Please design the link between a fan motor's shaft and a sheet-metal impeller. The fan circulates air in a refrigerated incubator.

All distances are from the chamber's back wall, along the shaft:
- The 5 mm plain round shaft comes through the wall and ends 35.5 mm out.
- The impeller is a 1.21 mm aluminium disc with a 10.1 mm centre hole. Its rear face must sit 42 mm out, so that the blades run in their shroud.

The part goes on from the chamber side, with the impeller already fixed to it. There is room to reach it from the side until the baffle is fitted. It carries only the light impeller and the torque of a 25 W motor, but must run true. The air is damp, from 2 to 50 °C. Quantity: 1,000 a year.

The disc sits 6.5 mm beyond the shaft's end, so the hub has to carry it forward. It is 26 mm long to the disc's seat and begins 16 mm from the wall, which gives it 19.5 mm of shaft to hold, nearly four diameters.

It is turned from 6061-T4 bar, so that bore and seat run true to each other. The bore is reamed to 5.02 mm for a close fit.

A plain shaft needs a clamp: one M4 set screw from the side, 5.5 mm from the rear end, where it meets the shaft. The 15 mm outside leaves a 5 mm wall, so a 5 mm long screw has thread over its full length and ends flush.

A 10 mm spigot passes through the disc and is peened to a head 12 mm across and 1 mm thick. The head overlaps the hole by about 1 mm all round and needs no further fastener. The T4 temper is soft enough to spread cold.

CAD program (build123d, mm):

```python
"""Impeller hub. z = 0 is its rear end, 16 mm out from the chamber's back wall; +z runs out along the shaft."""

from build123d import *

T_STIFF = 1.21
HUB_D = 15
HUB_L = 26
HUB_SPIGOT = 10
HUB_HEAD = (12, 1)
SET_SCREW_Z = 5.5
SHAFT_D = 5
UP = (Align.CENTER, Align.CENTER, Align.MIN)
head = HUB_HEAD

with BuildPart() as hub:
    Cylinder(HUB_D / 2, HUB_L, align=UP)
    Cylinder(HUB_SPIGOT / 2, HUB_L + T_STIFF, align=UP)
    with Locations((0, 0, HUB_L + T_STIFF)):  # peened over the impeller
        Cylinder(head[0] / 2, head[1], align=UP)
    Hole(SHAFT_D / 2 + 0.01)
    with Locations(Location((0, 0, SET_SCREW_Z), (0, 90, 0))):  # M4 set screw
        Cylinder(2, HUB_D, align=UP, mode=Mode.SUBTRACT)

result = hub.part
```
